Design the part that hangs a gearbox and its motor on the side of a steel stand, in line with the shaft they drive. Datum: the shaft's axis at the stand's face; y outwards, z up, mm.
- Stand: 72 wide (x ±36). M6 threads at x ±18, z -77 and -95; a hole and a slot for 6 mm dowels at x ±29, z -86.
- Gearbox: its face at y 101, 60 across; pilot 40 diameter, 8 long; four M5 threads on a 52 circle, at 45°.
- Between them: a bearing cover, 70 across, out to y 6, and a coupling, 56 across, from y 34 to 78. Its clamp screws must be reachable.

Gearbox and motor weigh 2.9 kg and pull with 6 N m at the stand's face. The drive reacts with 35 N m about the axis. Two motor leads run down past its side, at x -42, y 32 and 50, and need holding. Dry air; 20 a year.

The coupling has to stay open from above, so the bracket passes under it as a Z. A 12 mm flange lies on the stand, a 12 mm shelf runs outwards with its top 42 mm below the axis, and a 10 mm upright takes the gearbox. The shelf clears the cover by 7 mm and the coupling by 14 mm.

Stress is low. The weight bends the 72 × 12 mm shelf at 6000/1728 = 3.5 MPa, and 35 N m twists it at about 11 MPa. What counts is that the shafts stay in line, so I use S235 steel and fill both inner corners with 15 mm slopes. The upper one is left only as two 8 mm gussets.

The Z is milled from both sides. The 40 H7 seat and the dowel holes are made in one set-up, which ties the gearbox to the stand. The dowels are pressed into the bracket. An M4 thread in the shelf's edge takes the lead clamp. The piece is tumbled and blackened.

CAD program (CadQuery, mm):

```python
"""Drive bracket."""

import cadquery as cq

# ISO 4762, ISO 273
M4, M4_PITCH = 4, 0.7
M5_CLEARANCE = 5.5
M6_CLEARANCE, M6_COUNTERBORE, M6_COUNTERBORE_DEPTH = 6.6, 11, 6.5
RUN_OUT = 2  # pitches of core hole under a blind thread
LEAD_IN = 0.5
DOWEL_LEAD_IN = 0.3
PRESS = 0.02  # a dowel's hole is reamed so much under size in the piece that keeps it, and H7 in the other
DOWEL_D = 6
SMALL_TAP = 12

STAND_D = 72
BOLT_PITCH_X, BOLT_PITCH_Z, DOWEL_PITCH, BOLTS_Z = 36, 18, 58, -86  # z from the axis
BRACKET_L, UPRIGHT_T, UPRIGHT_TOP, UPRIGHT_CHAMFER = 101, 10, 30, 10
SHELF_Z, SHELF_T, FLANGE_Z, GUSSET, GUSSET_W = -42, 12, -105, 15, 8
GUSSET_ROOT, GUSSET_BLEND = 8.5, 6.5  # left by the cutters between and beside the gussets
GEARBOX_PILOT = 40
GEARBOX_CIRCLE = 52
BRACKET_CLAMP = (-STAND_D / 2, 41, SHELF_Z - SHELF_T / 2)

inner, under = BRACKET_L - UPRIGHT_T, SHELF_Z - SHELF_T

bracket = (
    cq.Workplane("YZ")
    .polyline([
        (0, FLANGE_Z), (SHELF_T, FLANGE_Z), (SHELF_T, under - GUSSET), (SHELF_T + GUSSET, under),
        (BRACKET_L, under), (BRACKET_L, UPRIGHT_TOP), (inner, UPRIGHT_TOP), (inner, SHELF_Z + GUSSET),
        (inner - GUSSET, SHELF_Z), (0, SHELF_Z),
    ])
    .close()
    .extrude(STAND_D / 2, both=True)
    .faces("|(0,-1,1)").edges("|X").fillet(GUSSET_BLEND)
    .faces(">Z").edges("|Y").chamfer(UPRIGHT_CHAMFER)
)

between = (
    cq.Workplane("XY", origin=(0, inner / 2, SHELF_Z))
    .box(STAND_D - 2 * GUSSET_W, inner, UPRIGHT_TOP - SHELF_Z, centered=(True, True, False))
    .edges("|Z and >Y").fillet(GUSSET_ROOT)
)
bracket = bracket.cut(between)

# Seat 40 H7 for the gearbox's pilot
upright = cq.Workplane("XZ", origin=(0, BRACKET_L, 0))
bracket = (
    bracket.copyWorkplane(upright)
    .circle(GEARBOX_PILOT / 2).cutBlind(UPRIGHT_T)
    .faces(">Y").edges("%CIRCLE").chamfer(LEAD_IN)
)

# Gearbox screws
bracket = (
    bracket.copyWorkplane(upright)
    .polarArray(GEARBOX_CIRCLE / 2, 45, 360, 4)
    .circle(M5_CLEARANCE / 2).cutBlind(UPRIGHT_T)
)

# Dowels
flange = cq.Workplane("XZ", origin=(0, SHELF_T, BOLTS_Z))
bracket = (
    bracket.copyWorkplane(flange)
    .rarray(DOWEL_PITCH, 1, 2, 1)
    .circle((DOWEL_D - PRESS) / 2).cutBlind(SHELF_T)
    .faces(cq.selectors.NearestToPointSelector((0, SHELF_T, BOLTS_Z)))
    .edges("%CIRCLE").chamfer(DOWEL_LEAD_IN)
)

# Bracket screws
bracket = (
    bracket.copyWorkplane(flange)
    .rarray(BOLT_PITCH_X, BOLT_PITCH_Z, 2, 2)
    .circle(M6_CLEARANCE / 2).cutBlind(SHELF_T)
    .copyWorkplane(flange)
    .rarray(BOLT_PITCH_X, BOLT_PITCH_Z, 2, 2)
    .circle(M6_COUNTERBORE / 2).cutBlind(M6_COUNTERBORE_DEPTH)
)

# Clamp's thread, and its core hole
clamp = cq.Workplane("YZ", origin=BRACKET_CLAMP)
bracket = (
    bracket.copyWorkplane(clamp)
    .circle(M4 / 2).cutBlind(SMALL_TAP)
    .copyWorkplane(clamp)
    .circle((M4 - M4_PITCH) / 2).cutBlind(SMALL_TAP + RUN_OUT * M4_PITCH)
)

result = bracket
```
